- Driven axle of a 100 g toy vehicle. Datum: the vehicle's centreline.
- Hubs, one each end: blind bores of 1.97 mm, from 27.9 to 35.5 mm out. They must turn with the axle.
- Drive gear: bore 2.37 mm, 4.5 mm long, near face 6.45 mm to one side. It goes on from that side's end, before the hubs, and must stop at that place.
- Bearings: plastic slots 2.2 mm wide, 20 to 27.6 mm out on both sides, closed from above only at 20.4 to 21.9 mm.
- Loads: 4 mN·m from the gear; up to 9 N upward on one tyre, centred 33.5 mm out.
- Dry use with some grit; 60,000 pieces yearly.

The hubs and slots settle on 2 mm wire, 71 mm long, so that it reaches both bore floors. With 9 N on one tyre, 11.6 mm beyond the place where the slot is closed, the bending moment is 104 N·mm. The section modulus is 0.785 mm³, so the stress is about 130 MPa. Hard-drawn C45 carries that easily.

The gear has to slide over one hub's seat and still grip further in. Knurling raises the ends to about 2.2 mm, and the gear's 2.37 mm bore passes over that. Its own seat is headed up to 2.4 mm and knurled too.

A collar of 3.2 mm diameter and 0.8 mm length ends at 6.45 mm and stops the gear at its place without a gauge. Heading forms collar and seat from the wire itself, where turning would cut most of a 3.2 mm bar away. Both ends are pointed to find the hubs' bores.

CAD program (build123d, mm):

```python
"""Rear axle, along Z, with the vehicle's centreline at Z = 0. Its knurls, on the gear's seat and on the last 6 mm of each end, are drawn plain."""

from build123d import *

WALL = 1.2
REAR_Y = 38.5
ROD_D = 2
BAND_D, BAND_L, UPSET_D, UPSET_L = 2.4, 4.5, 3.2, 0.8  # headed seat and collar for the gear, whose bore passes clear over the hubs' knurls
HUB_FLOOR = 3
REAR_AXLE_L = 2 * (REAR_Y - HUB_FLOOR)
MOTOR_Y = 0.8
GEAR_Y = MOTOR_Y + 0.1 + WALL
GEAR_PLAY = 0.25
GEAR_W = 2.2
GEAR_GAP, IDLER_WHEEL_AT = 0.9, 1  # between this axle's gear and the wheel of the idler that drives it, so that no end play lets them rub; where that wheel begins on the idler's hub
AXLE_GEAR_Y = GEAR_Y + GEAR_PLAY + IDLER_WHEEL_AT + GEAR_W + GEAR_GAP


def headed_seat(z):
    """The half profile of a collar that ends at z, the seat beyond it."""
    return [(ROD_D / 2, z - UPSET_L), (UPSET_D / 2, z - UPSET_L), (UPSET_D / 2, z), (BAND_D / 2, z), (BAND_D / 2, z + BAND_L), (ROD_D / 2, z + BAND_L + 0.5)]


def rod_profile(length, middle=()):
    r, end, point = ROD_D / 2, length / 2, 0.3
    return [(0, -end), (r - point, -end), (r, point - end), *middle, (r, end - point), (r - point, end), (0, end)]


length = REAR_AXLE_L
middle = headed_seat(AXLE_GEAR_Y)

with BuildPart() as rod:
    with BuildSketch(Plane.XZ):
        Polygon(*rod_profile(length, middle), align=None)
    revolve(axis=Axis.Z)

result = rod.part
```
